- Conductor through a low-voltage transformer bushing. It carries 909 A and also clamps the bushing's two insulators together on the tank cover.
- Datum: the lower face of the inner insulator, up positive. The bore through both insulators is 32 mm.
- A rubber ring seals on the stem from 111.5 to 116.5, for a 30 mm shaft.
- Above it come a cap with a 30.5 mm bore to 124.5, an M30 x 2 nut to 139.5, and a terminal with the same thread, 42 mm deep in a 50 mm bore.
- Below, at −20, a copper bar 50 wide and 8 thick is held by one M12 x 30 bolt from beneath.
- Hot oil up to the seal, air above.
- Four per transformer: 800 a year.

Current, clamping and sealing all meet in this one piece. I turn it from ETP copper, since every face it needs is round and copper keeps the losses low.

- **Shank, 30 mm:** it passes the 32 mm bore with 1 mm all round. At its thinnest about 590 mm² remain, so 909 / 590 = 1.5 A/mm².
- **Head, 50 mm across and 20 high:** its shoulder bears on the insulator outside the bore and takes the nut's pull. Its underside is as wide as the copper bar, and about 1770 mm² of contact carry 0.5 A/mm².
- **M12 thread, 30 deep:** the bolt enters 22 mm after the bar and does not bottom.
- **M30 x 2 over the top 62 mm only:** it begins at 117.5, just above the rubber ring, which therefore seals on a smooth shaft. A thread there would lead oil out along its groove.
- **Length, 179.5 mm above the shoulder:** 40 mm of thread stand in the terminal.

The model, in CadQuery:

```python
"""LV stem."""

import cadquery as cq

TANK_H = 1050
COVER_T = 8
GASKET_T = 6
COVER_Z = TANK_H + GASKET_T - 1  # the gasket is squeezed by a sixth
COVER_TOP = COVER_Z + COVER_T
BUSHING_SEAL = 3.5
LV_PORCELAIN_H = 70
LV_UNDER = 35
CAP_T = 8
STEM_HEAD = 20
FLAG_Z = COVER_TOP + BUSHING_SEAL + LV_PORCELAIN_H + CAP_T + 15
LV_STEM_L = FLAG_Z + 40 - (COVER_Z - LV_UNDER)
LV_STEM_D = 30

result = (
    cq.Workplane("XY")
    .circle(25)
    .extrude(-STEM_HEAD)
    .faces(">Z")
    .workplane()
    .circle(LV_STEM_D / 2)
    .extrude(LV_STEM_L)
    .faces(">Z")
    .edges()
    .chamfer(1.5)
    .faces("<Z")
    .workplane()
    .hole(12, 30)
)
```
